Six tube sleeves have to be carried round at 4000 rpm in a benchtop centrifuge, with any balanced set of two, four or six loaded. Measured up from the shoulder of the drive hub, the hub offers a cone from 14.3 mm to 10.3 mm wide over 7 mm, with two flats 11 mm apart, then an M6 thread up to 21 mm with an 18 mm washer under its nut; the sleeves stand 60 degrees apart, lean 39 degrees and have their mouths' centres at 31 mm radius and 25 mm height, each with a 24 × 3.5 mm collar over a 20.4 mm body about 106 mm long. Each place puts 260 N along the sleeve and 280 N across it, the surrounding bowl leaves 105 mm of radius less 3 mm for sway, and 10,000 rotors are needed a year.

Glass-filled nylon is stiff and light, and injection moulding suits the volume.

The upper face is a 3 mm cone square to the sleeves' axes, so each collar sits flat on its land. About 68 mm² of contact carries 260 N at 3.8 MPa. The cone runs on into a skirt, where a round seat along each sleeve wraps it by 50 degrees either way and takes the 280 N without flattening it. With two tubes loaded the skirt is pulled oval; a brim 4.2 mm thick, out to 99 mm radius, keeps it round.

The inclined holes need no slides: the mould's halves meet inside them on faces leaning 3 degrees. The melt enters at the centre for balance, and the sprue is drilled out to a 6.6 mm bore.

Underneath, a tapered socket centres on the hub's cone, and its flats, 11.2 mm apart, take the torque. A low ring on top centres the washer.

The part in FreeCAD (millimetres):

```python
"""Rotor; heights count from the upper face of its floor, 10.5 above the hub's shoulder."""

import FreeCAD as App
import Part
from FreeCAD import Vector
from math import cos, radians, sin, tan

DRAFT = 1
PLACES, TILT, MOUTH_R, MOUTH_Z = 6, 39, 31, 14.5
ROTOR_WALL, CONE_DOWN = 3, 4.9  # the cone lies so far below the sleeves' mouths
SKIRT_TOP, SKIRT_END, SKIRT_DOWN = 14.5, 13.5, 76  # from a sleeve's axis, and along it
BRIM, BRIM_T = 99, 4.2  # ring that keeps the skirt round under two tubes
RING_R, RING_H, WASHER_SEAT, ROTOR_BORE = 11.5, 2.3, 9.3, 6.6
CRADLE_R, CRADLE_WALL, CRADLE_DRAFT, SHUT_OFF, SEAT_WRAP = 10.3, 2.2, 1.5, 3, 50
COLLAR_D = 24
COLLAR_H = 3.5
HUB_FLATS = 11
CONE_FOOT = 14
CONE_TIP = 10
CONE_H = 7
ORIGIN, UP = Vector(0, 0, 0), Vector(0, 0, 1)


def lean(height, angle=DRAFT):
    return height * tan(radians(angle))


def along(out, down):
    """Radius and height on the rotor of a point outside a sleeve's axis and below its mouth."""
    c, s = cos(radians(TILT)), sin(radians(TILT))
    return MOUTH_R + out * c + down * s, MOUTH_Z + out * s - down * c


def polar(radius, angle):
    return radius * cos(radians(angle)), radius * sin(radians(angle))


MOUTH = App.Placement(Vector(MOUTH_R, 0, MOUTH_Z), App.Rotation(Vector(0, 1, 0), -TILT))
SHUT_R, SHUT_Z = along(CRADLE_R, COLLAR_H)
SHUT = App.Placement(Vector(SHUT_R, 0, SHUT_Z), App.Rotation(Vector(0, 1, 0), SHUT_OFF))  # where the mould's halves meet in a cradle


def turned(*corners):
    """Solid of revolution from corners (radius, height) or (radius, height, fillet)."""
    spots = [Vector(corner[0], 0, corner[1]) for corner in corners]
    bends = []
    for i, corner in enumerate(corners):
        spot = spots[i]
        if len(corner) == 2:
            bends.append([spot])
            continue
        fillet = corner[2]
        back = (spots[i - 1] - spot).normalize()
        ahead = (spots[(i + 1) % len(spots)] - spot).normalize()
        half = back.getAngle(ahead) / 2
        middle = spot + (back + ahead).normalize() * (fillet / sin(half) - fillet)
        reach = fillet / tan(half)
        bends.append([spot + back * reach, middle, spot + ahead * reach])
    edges = []
    for i, bend in enumerate(bends):
        if len(bend) == 3:
            edges.append(Part.Arc(*bend).toShape())
        edges.append(Part.makeLine(bend[-1], bends[(i + 1) % len(bends)][0]))
    return Part.Face(Part.Wire(edges)).revolve(ORIGIN, UP, 360)


def sleeve_prism(section, start, length):
    """Section extruded along a sleeve's axis, from a height above its mouth."""
    prism = section.translated(Vector(0, 0, start)).extrude(Vector(0, 0, length))
    return prism.transformed(MOUTH.toMatrix())


def beyond_shut():
    """All that lies outside the shut-off."""
    box = Part.makeBox(200, 200, 200, Vector(0, -100, -100))
    return box.transformed(SHUT.toMatrix())


def around(shape):
    return [shape.rotated(ORIGIN, UP, i * 360 / PLACES) for i in range(PLACES)]


def rotor_line(depth):
    """Floor's edge, rim and skirt's end, so deep under the rotor's upper face."""
    r, z = along(0, CONE_DOWN + depth)
    end_r, end_z = along(SKIRT_END, SKIRT_DOWN)
    return [(r - (z + depth) / tan(radians(TILT)), -depth), along(SKIRT_TOP - depth, CONE_DOWN + depth), (end_r - 0.5 * depth, end_z - depth)]


def under_rotor():
    """All that lies below the middle of the rotor's wall."""
    line = rotor_line(ROTOR_WALL / 2)
    return turned((0, -ROTOR_WALL / 2), *line, (line[-1][0], -60), (0, -60))


def cradle_section(radius, back, draft):
    """Round toward the rotor's axis, with leaning sides and a flat back."""
    wide = radius + lean(back, draft)
    arc = Part.Arc(Vector(0, radius, 0), Vector(-radius, 0, 0), Vector(0, -radius, 0)).toShape()
    sides = Part.makePolygon([Vector(0, -radius, 0), Vector(back, -wide, 0), Vector(back, wide, 0), Vector(0, radius, 0)])
    return Part.Face(Part.Wire([arc] + sides.Edges))


def rotor_hole():
    """A sleeve's hole, as far as it can be seen from above."""
    hole = sleeve_prism(cradle_section(CRADLE_R, 2 * CRADLE_R, CRADLE_DRAFT), 5, -SKIRT_DOWN)
    return hole.cut(beyond_shut())


def rotor_channel():
    """The rest of the hole, under the skirt."""
    x, y = polar(CRADLE_R, SEAT_WRAP)
    wide = CRADLE_R - lean(CRADLE_R, CRADLE_DRAFT)
    land = y + (CRADLE_R - x) / (CRADLE_R + 1 - x)
    # round, so that the sleeve isn't flattened
    seat = Part.Arc(Vector(x, y, 0), Vector(CRADLE_R, 0, 0), Vector(x, -y, 0)).toShape()
    half = [(x, y), (CRADLE_R, land), (CRADLE_R, wide), (0, CRADLE_R), (-2, CRADLE_R), (-2, 15), (-22, 15)]
    outline = [Vector(u, -v, 0) for u, v in half] + [Vector(u, v, 0) for u, v in reversed(half)]
    section = Part.Face(Part.Wire([seat] + Part.makePolygon(outline).Edges))
    return sleeve_prism(section, 0, -SKIRT_DOWN - 10).common(beyond_shut())


cradle = sleeve_prism(cradle_section(CRADLE_R + CRADLE_WALL, SKIRT_TOP, CRADLE_DRAFT), -CONE_DOWN - 1, CONE_DOWN + 3 - SKIRT_DOWN)
cradle = cradle.common(under_rotor())

# flat land under the collar
seat = Part.Face(Part.Wire([Part.makeCircle(COLLAR_D / 2 - 0.1)]))
seat = seat.rotated(ORIGIN, UP, 45)  # puts the seam where the hole is cut
seat = seat.translated(Vector(0, 0, -COLLAR_H)).transformed(MOUTH.toMatrix())
seat = seat.extrude(Vector(0, 0, -3))

# takes the hub's cone and flats
foot = -ROTOR_WALL - CONE_H
socket = Part.makeCone(CONE_FOOT / 2, CONE_TIP / 2, CONE_H, Vector(0, 0, foot))
flats = HUB_FLATS + 0.2
socket = socket.common(Part.makeBox(CONE_FOOT, flats, CONE_H, Vector(-CONE_FOOT / 2, -flats / 2, foot)))

upper, lower = rotor_line(0), rotor_line(ROTOR_WALL)
upper[2] = upper[2][0] - lean(BRIM_T - ROTOR_WALL, TILT), lower[2][1] + BRIM_T
bore, neck = ROTOR_BORE / 2, CONE_FOOT / 2 + 2.8
rotor = turned(
    (bore, 0), (WASHER_SEAT, 0), (WASHER_SEAT + 0.1, RING_H), (RING_R - 0.1, RING_H, 1.2), (RING_R, 0),
    upper[0], (*upper[1], 4), (*upper[2], 3),
    (BRIM - 0.1, upper[2][1]), (BRIM, lower[2][1]),
    (*lower[2], 3), (*lower[1], 1.2), (*lower[0], 3),
    (neck + 0.2, -ROTOR_WALL, 1.2), (neck, foot), (bore, foot),
)
rotor = rotor.cut(socket)
rotor = rotor.fuse(around(cradle))
rotor = rotor.fuse(around(seat))
rotor = rotor.cut(around(rotor_hole()))
rotor = rotor.cut(around(rotor_channel()))

result = rotor.removeSplitter()
Part.show(result)
```
